- The part carries a brake solenoid and a circuit board in a robot joint, and leads the board's 6 W into the housing.
- Datum: joint axis, and the face of four housing seats, z = 0. The seats are bosses 11 mm wide, spot-faced 13.5 mm across, with M4 threads at radius 62.5 mm, 62, 120, 240 and 298°.
- Solenoid: M8 x 0.5 nose, 3 mm long, at radius 40 mm, 90°. Its pin takes 110 N sideways when the brake slips.
- Board: underside at z = 6, on 3 mm spacers with M3 screws at radius 53 mm, 20, 155 and 246°. Two 3 mm dowels pass on that circle at 135 and 306°.
- Heat pads under the board lie between radius 35 and 55 mm, from 216 to 280°.
- A code disc, 66.4 mm across, turns in the middle.
- Motor leads pass at −40°, radius 48 mm; a cable plug passes at 0°, 18 mm wide, outside radius 50 mm.
- 3,000 a year.

Heat and flatness both favour a single plate, so I laser cut 3 mm 6061-T6 and tap it. Aluminium carries the 6 W from the pads to the seats, and 3 mm brings the spacers to the board's height.

The disc is 112 mm across. Four arms, 12.5 mm wide, reach out to the housing seats and end just inside their 13.5 mm spot faces, so each lies flat. Their holes are 4.5 mm for M4.

The 68 mm opening leaves 0.8 mm round the code disc. The solenoid's thread breaks into no edge only if its metal is kept, so the opening stops at radius 34 mm and leaves 2 mm beside the M8 hole. Six turns of the fine thread hold it in 3 mm.

Three M3 threads take the board. The dowels pass through 3.15 mm holes, so they can locate the plate within 0.15 mm as it is screwed down. Small lobes round these holes keep metal at the rim. Two notches, 10 and 20 mm wide, open outward for leads and plug.

The part in CadQuery (millimetres):

```python
"""Large brake plate."""

import math
import cadquery as cq

CLEAR = {2: 2.4, 2.5: 2.9, 3: 3.4, 4: 4.5, 5: 5.5, 6: 6.6, 8: 9}
BRAKE_PLATE = 3
SOLENOID_D = 12
SOLENOID_ANGLE = 90
LEAD_ANGLE = -40
LEAD_NOTCH = 10
SEAT_R = 62.5
SEAT_SPOT = 13.5
SEAT_SCREW = (4, 10)
BUS_NOTCH = 7
DISC_SKIRT = (1.2, 1.5)

stator_d = 100
stator_rim = 2.5
support_d = 112
post = 3
disc_seat = 64
post_angles = (20, 155, 246)
peg_angles = (135, 306)
seat_angles = (62, 120, 240, 298)
bus_notch_width = 20

disc_r = disc_seat / 2 + DISC_SKIRT[0]
pin_r = disc_r + 0.8 + SOLENOID_D / 2
post_r = (support_d + stator_d) / 4
plate_r = support_d / 2
lead_r = stator_d / 2 - stator_rim - 1.3


def polar(r, angle):
    return r * math.cos(math.radians(angle)), r * math.sin(math.radians(angle))


def at_angles(r, angles):
    return [polar(r, a) for a in angles]


def lead_notch():
    """The way out for the motor's leads, open to the rim."""
    return (
        cq.Workplane("XY")
        .pushPoints([polar(lead_r + 10, LEAD_ANGLE)])
        .slot2D(20 + LEAD_NOTCH, LEAD_NOTCH, LEAD_ANGLE)
        .extrude(BRAKE_PLATE)
    )


def bus_notch():
    """The way up from the port for the bus wires and their plug."""
    return (
        cq.Workplane("XY")
        .box(30, bus_notch_width, BRAKE_PLATE, centered=(True, True, False))
        .edges("|Z")
        .fillet(2)
        .translate((plate_r - BUS_NOTCH + 15, 0, 0))
    )


def brake_plate_blank():
    blank = cq.Workplane("XY").circle(plate_r).extrude(BRAKE_PLATE)
    blank = blank.union(
        cq.Workplane("XY")
        .pushPoints(at_angles(post_r, post_angles + peg_angles))
        .circle(4)
        .extrude(BRAKE_PLATE)
    )
    for angle in seat_angles:
        blank = blank.union(
            cq.Workplane("XY")
            .pushPoints([polar(SEAT_R - 6, angle)])
            .slot2D(12 + SEAT_SPOT - 1, SEAT_SPOT - 1, angle)
            .extrude(BRAKE_PLATE)
        )
    bore = cq.Workplane("XY").circle(pin_r - SOLENOID_D / 2).extrude(BRAKE_PLATE)
    return blank.cut(bore).cut(lead_notch()).cut(bus_notch())


def holes(places, d):
    return cq.Workplane("XY").pushPoints(places).circle(d / 2).extrude(BRAKE_PLATE)


plate = (
    brake_plate_blank()
    .cut(holes(at_angles(SEAT_R, seat_angles), CLEAR[SEAT_SCREW[0]]))
    .cut(holes(at_angles(pin_r, [SOLENOID_ANGLE]), 8))  # solenoid thread
    .cut(holes(at_angles(post_r, post_angles), post))  # board threads
    .cut(holes(at_angles(post_r, peg_angles), post + 0.15))  # board dowels
)

result = plate
```
